- One of four leaning legs between a drone's hub and its skids, 19.5° from upright.
- Datum: the skid's axis, measured along the leg.
- Bottom: a tee with a 20.3 mm bore whose floor is at 15 mm. An M3 bolt crosses it at 33 mm, in the plane of the lean.
- At 556 mm: a two-part clamp with a 20 mm bore, on the battery bay's floor.
- Top: a slit socket with a 20.03 mm bore, pinched by one screw. Its end seat is at 675 mm.
- Worst load: 206 N straight up at the skid, in a landing at twice the take-off weight. The feet may slide, so nothing holds them in sideways.
- Outdoors; every gram counts.
- 800 a year.

Seat to seat, the leg is 675 − 15 = 660 mm long, and the bores set its outside at 20 mm. What remains to choose is material and wall.

The worst section is at the clamp, where the upward force has a lever of 556 × sin 19.5° = 186 mm. That gives 38 N·m. A tube with an 18 mm bore has a section modulus of 270 mm³, so the stress is 142 MPa. Roll-wrapped carbon with most fibres lengthwise bears 500, so a 1 mm wall is enough. It also flexes, which softens a landing a little.

The tube is bought ground to h8, because the top socket leaves only 0.03 mm. The shop saws it to length and drills one 3.2 mm cross hole, 18 mm from the lower end, for the tee's bolt. That end carries little bending. The clamp and the socket grip the plain tube, so no hole weakens it there.

The part in OpenSCAD (millimetres):

```openscad
// Strut; z runs up the leg from the strut's lower end, 15 mm above the skid's axis along the leg.

$fn = 96;

M3_CLEAR = 3.2;
LEG_D = 20;
LEG_BORE = 18;
LEG_L = 660;
STRUT_START = 15; // from the skid's axis to the strut's end
TEE_BOLTS = [12.5, 33];
eps = 0.01;

module tube(d, bore, length) {
    linear_extrude(length)
        difference() {
            circle(d = d);
            circle(d = bore);
        }
}

places = [TEE_BOLTS[1] - STRUT_START];

difference() {
    tube(LEG_D, LEG_BORE, LEG_L);
    for (z = places)
        translate([0, 0, z])
            rotate([0, 90, 0])
                cylinder(d = M3_CLEAR, h = LEG_D + 2 * eps, center = true);
}
```
